- Holds a weld stud at the tip of a stud gun and leads the weld current into it. After the weld the gun pulls straight off.
- Datum: the front face of the gun's piston.
- Piston: bore 12 mm, 13 deep, with an M20 x 1.5 thread outside.
- A union nut clamps against the piston whatever lies within 4 mm of its face. Inside it is 17.5 mm wide there, and its front opening is 12 mm.
- Stud: steel, 5 g, with a round head 8 mm across and 10 long, whose rear end lies 32 mm in front of the datum. A sheet tag sits against the head's front, at 42 mm.
- Pull-off force: about 20 N.
- Current: pulses of 7 kA, a few milliseconds long.
- It wears, and is changed on the line.
- 200 a year with new machines, plus spares.

Gripping and conducting at once calls for a metal that springs and carries current well. Brass does both and turns freely, so the chuck is one turned piece without a separate spring.

A 12 mm shank, 12 long, enters the piston. A 16 mm collar, 4 thick, is what the union nut clamps, so changing it takes one nut. The nose is 11 mm across and passes the nut's opening. It ends at 38 mm, holding 6 mm of the head and staying 4 mm clear of the tag.

The grip bore is 7.9 mm for the 8 mm head. Two slits across each other, both 0.8 wide and 23.5 deep, make four jaws. A single slit, 28 deep, would make two. A half bore smaller than the head touches it only with its edges beside the slit, so a stiff jaw would have to move out by 0.35 mm, not 0.05. With a section of about 55 mm⁴ and 22 mm of length to the head's rear edge, that takes some 520 N per jaw, and the root would see about 530 N/mm², beyond the yield of brass.

Two jaws would therefore miss the pull-off force: they would wedge on the head and hold it with hundreds of newtons instead of 20. Each of the four jaws moves out by only 0.064 mm. With a section of 7.4 mm⁴ and 17.5 mm of length, that takes 26 N per jaw, which its two slanting edges bear as 33 N. At a friction of 0.15 the stud lets go at 4 x 33 x 0.15 = 20 N. The jaw's root sees about 100 N/mm², so it keeps its spring.

The part in OpenSCAD (millimetres):

```openscad
// Chuck. z = 0 is the shank's rear end, 12 mm behind the piston's front face, and z points to the stud.
//
// PISTON_END and STUD_AT are counted from the robot's flange; STUD_AT lies 2 mm in front of the head's rear end.

$fn = 96;
eps = 0.01;

PLAY = 0.05;  // off a pilot or shaft that slips into an H7 seat
PISTON_END = 316;
STUD_AT = 350;
CHUCK_SHANK = 12;
STUD_HEAD = 8;
CHUCK_GRIP = 0.1;
CHUCK_SLIT = [0.8, 23.5];  // two such slits cross and make four jaws, which spring on the stud's head and let go at about 20 N; two jaws would wedge on it
CHUCK_LONG = STUD_AT + 4 - PISTON_END + CHUCK_SHANK;

edge = 0.3;
shank_r = (12 - PLAY) / 2;
collar_r = 16 / 2;
collar_end = CHUCK_SHANK + 4;
jaw_r = 11 / 2;
bore_r = 6 / 2;
seat_r = (STUD_HEAD - CHUCK_GRIP) / 2;
seat_start = CHUCK_LONG - 6;

// The turned outside and bore, their free edges chamfered.
module turned() {
    rotate_extrude()
        polygon([
            // outside
            [shank_r - edge, 0],
            [shank_r, edge],
            [shank_r, CHUCK_SHANK],
            [collar_r - edge, CHUCK_SHANK],
            [collar_r, CHUCK_SHANK + edge],
            [collar_r, collar_end - edge],
            [collar_r - edge, collar_end],
            [jaw_r, collar_end],
            [jaw_r, CHUCK_LONG - edge],
            [jaw_r - edge, CHUCK_LONG],
            // bore
            [seat_r + edge, CHUCK_LONG],
            [seat_r, CHUCK_LONG - edge],
            [seat_r, seat_start],
            [bore_r + edge, seat_start],
            [bore_r, seat_start - edge],
            [bore_r, edge],
            [bore_r + edge, 0]
        ]);
}

module slit() {
    wide = CHUCK_SLIT[0];
    deep = CHUCK_SLIT[1];
    translate([-10, -wide / 2, CHUCK_LONG - deep])
        cube([20, wide, deep + eps]);
}

difference() {
    turned();
    for (a = [0, 90])
        rotate([0, 0, a])
            slit();
}
```
